On top of a robot's forearm is a round service opening, 24 mm in bore, that needs a closure. It must keep out coolant mist and dust to IP54, stay put while the arm swings and turns over, and come out in seconds with a screwdriver. The bore has a 1 mm chamfer and is more than 10 mm deep. Its mouth lies in a round seat 44.4 mm across, cut 1 mm below the pad beside it. Where no pad stands, the seat's edge is open, and there a notch 7 mm wide and 2 mm deep runs in from the side for the screwdriver. There is no pressure inside. We fit one to each robot, 1,000 a year.

Screws would slow the service, and a thread could seize under paint. A plug with an O-ring both seals and holds by friction, which is enough for a cap of less than 20 g with no pressure behind it.

The spigot is 23.9 mm in diameter, a slip fit in the 24 mm bore, and 8 mm long so that it can't tilt out. Its groove has a 21 mm floor. A cord of 2 mm is squeezed into the 1.5 mm left to the bore, a quarter of its thickness. The groove starts 2.8 mm below the head, beyond the bore's chamfer.

The head is 44 mm across and 2 mm thick. It fills the seat and covers the notch, which a blade enters from the side to get under the rim. Everything is round, so it is turned from aluminium bar, and then painted on the head alone. The spigot and its groove are masked, for a coat of 0.05 mm would use up the slip fit's 0.05 mm a side.

The model, in build123d:

```python
"""Top cap."""

import math
from build123d import *

X, Y, Z = Vector(1, 0, 0), Vector(0, 1, 0), Vector(0, 0, 1)
CAP_D = 44
CAP_THICK = 2
CAP_SPIGOT = 24


def rectangle(u0, u1, v0, v1, radius=0):
    return [(u0, v0, radius), (u1, v0, radius), (u1, v1, radius), (u0, v1, radius)]


def frame(at, way, x=None):
    return Location(Plane(origin=at, x_dir=x or (Y if abs(way.X) > 0.99 else (X - way * way.X)), z_dir=way))


def rounded(corners, inset=0):
    """For each corner (u, v, radius) of a polygon drawn in by inset: its arc's start, middle and end, and the radius, negative clockwise."""
    points = [Vector(c[0], c[1]) for c in corners]
    sense = math.copysign(1, sum(a.cross(b).Z for a, b in zip(points, points[1:] + points[:1])))
    arcs = []
    for k, corner in enumerate(corners):
        a, b = (points[k] - points[k - 1]).normalized(), (points[(k + 1) % len(points)] - points[k]).normalized()
        turn = math.atan2(a.cross(b).Z, a.dot(b))
        side = math.copysign(1, turn)
        tip = points[k] + Z.cross(a + b) * (sense * inset / (1 + a.dot(b)))
        radius = max(corner[2] - inset * side * sense, 0.5) if len(corner) > 2 and corner[2] else 0
        leg = radius * math.tan(abs(turn) / 2)
        middle = tip + (b - a).normalized() * radius * (1 / math.cos(turn / 2) - 1) if radius else tip
        arcs.append((tip - a * leg, middle, tip + b * leg, radius * side))
    return arcs


def outline(corners, inset=0):
    """A polygon with rounded corners, as a face."""
    arcs = rounded(corners, inset)
    with BuildSketch(mode=Mode.PRIVATE) as sketch:
        with BuildLine():
            for before, (start, middle, end, radius) in zip(arcs[-1:] + arcs, arcs):
                if (start - before[2]).length > 1e-6:
                    Line(before[2], start)
                if radius:
                    ThreePointArc(start, middle, end)
        make_face()
    return sketch.face()


def turned(profile, at=(0, 0, 0), way=Z, mode=Mode.ADD):
    """Revolves corners (radius, height, fillet) about an axis."""
    return revolve(frame(at, way) * (Plane.XZ * outline(profile)), Axis(at, way), mode=mode)


def rod(d, start, end, at=(0, 0, 0), way=Z, bore=0, mode=Mode.ADD):
    return turned(rectangle(bore / 2, d / 2, start, end), at, way, mode)


CAP_FIT = CAP_SPIGOT / 2 - 0.05
CAP_GROOVE = (21, -5.6, -2.8)
CAP = [(0, -8), (CAP_FIT - 0.5, -8), (CAP_FIT, -7), (CAP_FIT, 0), (CAP_D / 2, 0), (CAP_D / 2, CAP_THICK - 0.5), (CAP_D / 2 - 0.5, CAP_THICK), (0, CAP_THICK)]

with BuildPart() as cap:
    turned(CAP)
    rod(CAP_SPIGOT, *CAP_GROOVE[1:], bore=CAP_GROOVE[0], mode=Mode.SUBTRACT)

result = cap.part
```
